Design the cover that closes the oil room at the back of a worm gearbox and carries the wheel shaft's rear bearing. By turning in its bore it must also shift that bearing sideways by up to 0.2 mm, to set the worm's play. The shaft's front bearing sits in a snout with the same offset, and the two are turned together until their marks stand alike.

Distances run outwards from the gearbox's middle plane. The housing's Ø100 bore ends at a seat at 42 mm. A clamping ring, bored Ø108.2 up to 46 mm and Ø94.2 from there to 55 mm, presses the cover on the seat; its step is 3.9 mm deep. The bearing is 68 × 15 mm from 24 mm, then come a 0.5 mm shim and a 62 × 7 mm seal on a 38 mm shaft. A clamping disc, Ø72, turns with the shaft from 49.5 mm outwards.

The bearing brings about 2.2 kN sideways and up to 3.1 kN of thrust. Hot oil inside. 1,500 pieces yearly.

Everything here is round, so I turn it from 6061 tube in two positions. Spigot, rim and face run on one axis; the bearing seat, seal seat and outer recess are bored 0.2 mm off it. Turning the hub and the snout alike then moves the shaft without steps; the hub alone would tilt it.

The rim is 4 mm thick against the ring's 3.9 mm step, so the ring always presses on the rim first. Both its faces are held to ±0.015 mm, because general tolerances could use up that 0.1 mm.

The spigot is 99.98 mm, loose enough to turn by hand, with an O-ring groove 1.5 mm deep to keep the oil in. The recess for the clamping disc is 76 mm wide, which leaves about 2 mm round it. A 4 mm hole in the face marks the high point and takes the pin of the setting spanner.

The model, in FreeCAD:

```python
"""Rear hub."""

import math
import FreeCAD as App
import Part
from FreeCAD import Vector


def tan(degrees):
    return math.tan(math.radians(degrees))


ECCENTRIC = 0.2  # bores of snout and rear hub off their spigots, high point up: turning both sets the worm's backlash, without steps
EDGE = 0.5  # lead-in and broken edge
ROOT = -0.5  # a negative corner size is a radius
SLIP = 0.02  # play of a spigot, off the shaft
DRILL_POINT = 140
GLAND_DEPTH = 1.5
GLAND_WIDTH = 2.8
OUTPUT_BEARING = (40, 68, 15)  # 7008
OUTPUT_SEAL = (38, 62, 7)  # its track lies under the bearing's bore, so that the inner ring passes clear
SHIM = (55, 68, 0.5)
HALF_WIDTH = 55
MAIN_BORE = 100
FLANGE_SEAT = 42
FLANGE_D = 130
HUB_FACE_D = 94
RIM_D, RIM_TOP = 108, 46  # the rim, which the clamping ring presses on the housing's seat
FLANGE_GLAND = 35
BEARING_AT = 24
SHIM_AT = BEARING_AT + OUTPUT_BEARING[2]
SEAL_AT = SHIM_AT + SHIM[2]
SEAL_END = SEAL_AT + OUTPUT_SEAL[2]
RECESS_D, RECESS_FLOOR = 76, 48.5  # room for the shrink disc
MARK_R, MARK_D, MARK_DEPTH = 42, 4, 6  # at the high point; takes the pin of the setting spanner
SNOUT_BORE = 50
HUB_SPIGOT = [(MAIN_BORE - SLIP, BEARING_AT, 1), (MAIN_BORE - SLIP, FLANGE_SEAT, ROOT), (RIM_D, FLANGE_SEAT, 0.3)]
HUB_FACE = [(RIM_D, RIM_TOP, EDGE), (HUB_FACE_D, RIM_TOP, -0.8), (HUB_FACE_D, HALF_WIDTH, EDGE)]
HUB_SEATS = [
    (OUTPUT_BEARING[1], BEARING_AT, EDGE), (OUTPUT_BEARING[1], SEAL_AT), (OUTPUT_SEAL[1], SEAL_AT, EDGE),
    (OUTPUT_SEAL[1], SEAL_END, ROOT), (SNOUT_BORE, SEAL_END, EDGE)]
HUB_RECESS = [(SNOUT_BORE, RECESS_FLOOR, EDGE), (RECESS_D, RECESS_FLOOR, ROOT), (RECESS_D, HALF_WIDTH, EDGE)]
FLANGE_GROOVE = (MAIN_BORE - 2 * GLAND_DEPTH, FLANGE_GLAND, GLAND_WIDTH)


def half_section(corners):
    """Half the section of a turned shape, with its chamfers and radii."""
    points = [Vector(c[0] / 2, 0, c[1]) for c in corners]
    edges = []
    ends = []  # where the outline enters and leaves each corner
    for i, corner in enumerate(corners):
        p = points[i]
        if len(corner) < 3:
            ends.append((p, p))
            continue
        # sized corners are all square, so a radius starts at its own length from the corner
        size = abs(corner[2])
        back = (points[i - 1] - p).normalize()
        ahead = (points[(i + 1) % len(points)] - p).normalize()
        ends.append((p + back * size, p + ahead * size))
    for i, (start, end) in enumerate(ends):
        if len(corners[i]) == 3:
            size = corners[i][2]
            if size > 0:
                edges.append(Part.LineSegment(start, end).toShape())
            else:
                middle = points[i] + (start + end - points[i] * 2) * (1 - math.sqrt(0.5))
                edges.append(Part.Arc(start, middle, end).toShape())
        edges.append(Part.LineSegment(end, ends[(i + 1) % len(ends)][0]).toShape())
    return Part.Face(Part.Wire(edges))


def band(inner, outer, z0, z1):
    return half_section([(inner, z0), (outer, z0), (outer, z1), (inner, z1)])


def groove(floor, z, width, depth=2):
    """Section of a groove in a shaft; a negative depth gives one in a bore."""
    return band(floor, floor + 2 * depth, z, z + width)


def turned(section):
    solid = section.revolve(Vector(0, 0, 0), Vector(0, 0, 1), 360)
    if solid.Volume < 0:
        solid.reverse()
    return solid


def drilled(d, depth):
    """A blind hole down from z = 0, ending in the drill's point."""
    return turned(half_section([(0, 0), (d, 0), (d, -depth), (0, -depth - d / 2 / tan(DRILL_POINT / 2))]))


hub = turned(half_section([(0, BEARING_AT), *HUB_SPIGOT, *HUB_FACE, (0, HALF_WIDTH)]))
hub = hub.cut(turned(groove(*FLANGE_GROOVE)))

bores = Part.makeCylinder(HUB_FACE_D / 2, HALF_WIDTH - BEARING_AT, Vector(0, 0, BEARING_AT))
bores = bores.cut(turned(half_section([(FLANGE_D, BEARING_AT), *HUB_SEATS, *HUB_RECESS, (FLANGE_D, HALF_WIDTH)])))
hub = hub.cut(bores.translated(Vector(0, ECCENTRIC, 0)))

hub = hub.cut(drilled(MARK_D, MARK_DEPTH).translated(Vector(0, MARK_R, HALF_WIDTH)))

result = hub
Part.show(result)
```
